A robot's wrist body swings in a fork. On one side this part is its pivot, and also houses the gear shaft that passes through the pivot to drive the tool.

Distances run outward along the pivot axis from the wrist's centre.

- Wrist body: side face at 37 mm, bore 30 mm, four M3 threads on a 36 mm circle.
- Fork: lip seal 45 × 52 × 4 at 40 to 44 mm, ball bearing 45 × 55 × 6 at 44 to 50 mm. The opposite side fixes the wrist endwise.
- Gear shaft: two 8 × 19 × 6 bearings, at 23 to 29 and 44 to 50 mm, with a 10 × 19 × 7 seal between them. An 11.4 mm sleeve on it passes outward.
- A pulley turns from 54.5 mm.
- Radial load at the fork bearing: 1.3 kN.
- Wash water reaches the 45 mm lip seal. 400 a year.

Pivot and shaft housing share one axis, so one turned piece does both and keeps them concentric.

The lip seal runs where water gets in, so I use stainless steel 420. The 45 mm land is hardened under the lip and ground together with the bore. It measures 44.98 mm, so the fork bearing's ring can slide, and the collar beyond leaves 0.5 mm of end float. A tapered lead-in, 3.1 mm long, lets the land enter the seal without cutting it.

A 29.96 mm spigot centres the part in the wrist. Four M3 screws hold it, with heads sunk in 6.5 mm counterbores clear of the pulley. Sealant between the shoulder and the wrist's side face stops water from getting round the lip seal through the screw holes. The load acts 10 mm from the joint: 13 Nm. As the wrist swings, the load can line up with two opposite screws, 36 mm apart: about 0.36 kN a screw.

The 19.02 mm bore is 27 mm deep and takes both bearings and the seal from the inner end. A 4 mm end wall with a 16 mm hole stops the outer bearing and lets the sleeve through.

The part in FreeCAD (millimetres):

```python
"""Cross cartridge. z = 0 is its inner end, 23 mm from the wrist's centre; z runs outward."""

import math
import FreeCAD as App
import Part
from FreeCAD import Vector

LEAD = 0.5  # lead-in chamfers
PLAY = 0.04  # off the diameter of a spigot
SLIDE = 0.02  # play of a bearing ring that slides, or is set in retaining compound
END_FLOAT = 0.5  # between the fork bearing and the collar
GAP = 2  # between links that turn on each other
FORE_FORK = 39
FORE_DECK = 50
WRIST_HALF = FORE_FORK - GAP
FORK_BEARING = (45, 55, 6)
SMALL_BEARING = (8, 19, 6)
HUB_5 = 30
MITRE_MOUNT = 23


def polar(r, angle, x=0, y=0):
    return x + r * math.cos(math.radians(angle)), y + r * math.sin(math.radians(angle))


def bolt_circle(d, count, first=0):
    return [polar(d / 2, first + 360 * k / count) for k in range(count)]


CLEAR = {3: 3.4}
M3_COUNTERBORE = 6.5  # DIN 974-1

CARTRIDGE_HOLES = bolt_circle(36, 4, 45)
CONE_SLOPE = 0.57  # under the 30 degrees of ISO 6194
CARTRIDGE_BORE = FORE_DECK - MITRE_MOUNT

hub_r = (HUB_5 - PLAY) / 2
journal_r = (FORK_BEARING[0] - SLIDE) / 2
collar_r = 50 / 2
bore_r = (SMALL_BEARING[1] + SLIDE) / 2
hole_r = 16 / 2

shoulder = WRIST_HALF - MITRE_MOUNT
collar = CARTRIDGE_BORE + END_FLOAT
length = CARTRIDGE_BORE + 4
cone = 3.1  # length of the lead-in that enters a lip seal

# (radius, z) corners
outside = [
    (hub_r - LEAD, 0), (hub_r, LEAD), (hub_r, shoulder),
    (journal_r - CONE_SLOPE * cone, shoulder), (journal_r, shoulder + cone), (journal_r, collar),
    (collar_r - LEAD, collar), (collar_r, collar + LEAD),
    (collar_r, length - LEAD), (collar_r - LEAD, length),
]
inside = [
    (bore_r + LEAD, 0), (bore_r, LEAD), (bore_r, CARTRIDGE_BORE),
    (hole_r + 0.3, CARTRIDGE_BORE), (hole_r, CARTRIDGE_BORE + 0.3),
    (hole_r, length - LEAD), (hole_r + LEAD, length),
]
points = [Vector(r, 0, z) for r, z in outside + inside[::-1]]
profile = Part.Face(Part.makePolygon(points + points[:1]))
body = profile.revolve(Vector(0, 0, 0), Vector(0, 0, 1), 360)

# screws
seat, depth, over = 25, 11.5, 7
screws = []
for x, y in CARTRIDGE_HOLES:
    shank = Part.makeCylinder(CLEAR[3] / 2, depth + over, Vector(x, y, seat - depth))
    head = Part.makeCylinder(M3_COUNTERBORE / 2, over, Vector(x, y, seat))
    screws.append(shank.fuse(head))

result = body.cut(screws)
Part.show(result)
```
